Purpose: stiffen a thin mop holder and carry the two hinge ears by which it hangs behind a floor-cleaning machine. 200 a year.

Datum: the middle of the holder's top face. x runs across the mop, toward the tail.
- Holder: folded sheet, 112 × 580 mm on top, with eight holes for M4 at x = ±34 and y = ±212 and ±274.
- Ears: upright 6 mm steel plates along x, at x = 22 and y = ±105.5, with a tab 20 mm long and 2.5 mm deep under each. They stand 3 mm above the holder's top, to put the hinge axis 14 mm above it.
- Two arms, at y = ±98, end the holder's rocking by striking this part between x = −4 and 48.
- If the holder is trapped along its length, the lift pulls up on the ears with 820 N in all.
- The holder comes off for repair.
- Always damp, with detergent.

A flat plate does all of this, with four bolts near the ears besides the holder's eight. It is laser cut from 3 mm stainless 304, has the ears welded on, and is then passivated.

The 3 mm thickness sets the hinge at its height. At 100 × 570 mm the plate stays inside the holder's edges and still reaches x = 50, so both arm stops land on it and not on thin sheet.

Two slots of 20.3 × 6.3 mm take the ears' tabs and locate them for welding. The tabs end 0.5 mm short of the underside, so the plate lies flat on the holder. Eight 4.5 mm holes match the holder's, and four more stand near the ears, at x = ±34 and y = ±125.

A trapped holder pulls on the plate only at the bolts, with 410 N on each side. With the holder's eight alone, the nearest would be 106.5 mm beyond the ears, and the moment at the ears about 44 Nm if the plate can tilt at the bolts. At the slot 80 mm of width is left, which would give about 365 MPa. If the bolts held the plate level, about 33 Nm would fall on the section through them instead, which would give about 240 MPa. 304 yields at about 205 MPa, so the plate might stay bent.

The four bolts near the ears cut the lever to 19.5 mm, the moment to about 8 Nm and the stress at the slot to about 67 MPa. Even if only the half of the plate with the slots took that moment, the stress would be about 180 MPa, still below yield.

The holder's designer is asked for four more 4.5 mm holes, at x = ±34 and y = ±125. Without them these bolts can't be fitted, and the plate may bend.

CAD program (CadQuery, mm):

```python
"""Mop plate."""

import cadquery as cq

TAB_L, TAB_PLAY = 20, 0.3  # what is welded on a plate stands in its slots
LINK_T = 6
BUSH_FLANGE, MOP_PIVOT_L = 1, 10  # the screws' shoulders are longer than the bushes, which takes up the weldments' scatter
MOP_GAP = (MOP_PIVOT_L - LINK_T - BUSH_FLANGE) / 2  # on each side of a bush
MOP_L = 580
MOP_W = 112
MOP_HINGE = (22, 14)
MOP_PLATE_T = 3
MOP_ARM_Y = 100
MOP_BOLTS = [(x, y) for x in (-34, 34) for y in (-274, -212, -125, 125, 212, 274)]  # those at 125 take a trapped holder's pull close to the ears
SIDES = (-1, 1)

MOP_LUG_Y = MOP_ARM_Y + MOP_GAP + BUSH_FLANGE + LINK_T / 2

result = (
    cq.Workplane("XY")
    .box(MOP_W - 12, MOP_L - 10, MOP_PLATE_T, centered=(True, True, False))
    .edges("|Z")
    .fillet(3)
    .faces(">Z")
    .workplane(origin=(0, 0, 0))
    .pushPoints([(MOP_HINGE[0], s * MOP_LUG_Y) for s in SIDES])
    .rect(TAB_L + TAB_PLAY, LINK_T + TAB_PLAY)
    .cutThruAll()
    .pushPoints(MOP_BOLTS)
    .hole(4.5)
)
```
